Card, 164 mm wide and 0.6 mm thick, runs through a machine and makes three quarter turns, each round a bar held between two upright plates. The plates' facing sides are 210 mm apart and have 6.6 mm holes on the bar's axis. A fourth bar only keeps such a pair of plates apart. The card slides at up to 150 mm/s, with at most 20 N of tension, and must not crease; card dust is wiped off daily. With four bars in each of 36 machines, 144 are needed a year.

Two 20 N pulls at right angles load the bar with 28 N. In the middle of 210 mm that is 1.5 N m, or 0.6 MPa in a 30 mm bar. Strength therefore doesn't set the diameter; the card does. A 15 mm radius is 25 times the card's thickness, which I judge gentle enough not to crease it.

I use bright 304 bar as bought: its smooth skin lets the card slide and needs no coating that could wear off. A fixed bar also saves the bearings of a roller. In the lathe it is faced to 210 mm, which makes it the spacer between the plates, and tapped M6, 17 mm deep, at each end. All four are alike, including the one that only ties the plates together.

The model, in OpenSCAD:

```openscad
// Guide bar.

$fn = 96;

GUIDE_D = 30;
GUIDE_L = 210;

m = 6;
pitch = 1;
core = m - pitch;
depth = 17;

eps = 0.01;

// A blind tapped hole, up from z = 0.
module tapped(m, depth) {
    translate([0, 0, -eps]) {
        cylinder(d = core, h = depth + 2 * pitch + eps);
        cylinder(d = m, h = depth + eps);
    }
}

module tapped_ends(length, m, depth) {
    tapped(m, depth);
    translate([0, 0, length])
        mirror([0, 0, 1])
            tapped(m, depth);
}

difference() {
    cylinder(d = GUIDE_D, h = GUIDE_L);
    tapped_ends(GUIDE_L, m, depth);
}
```
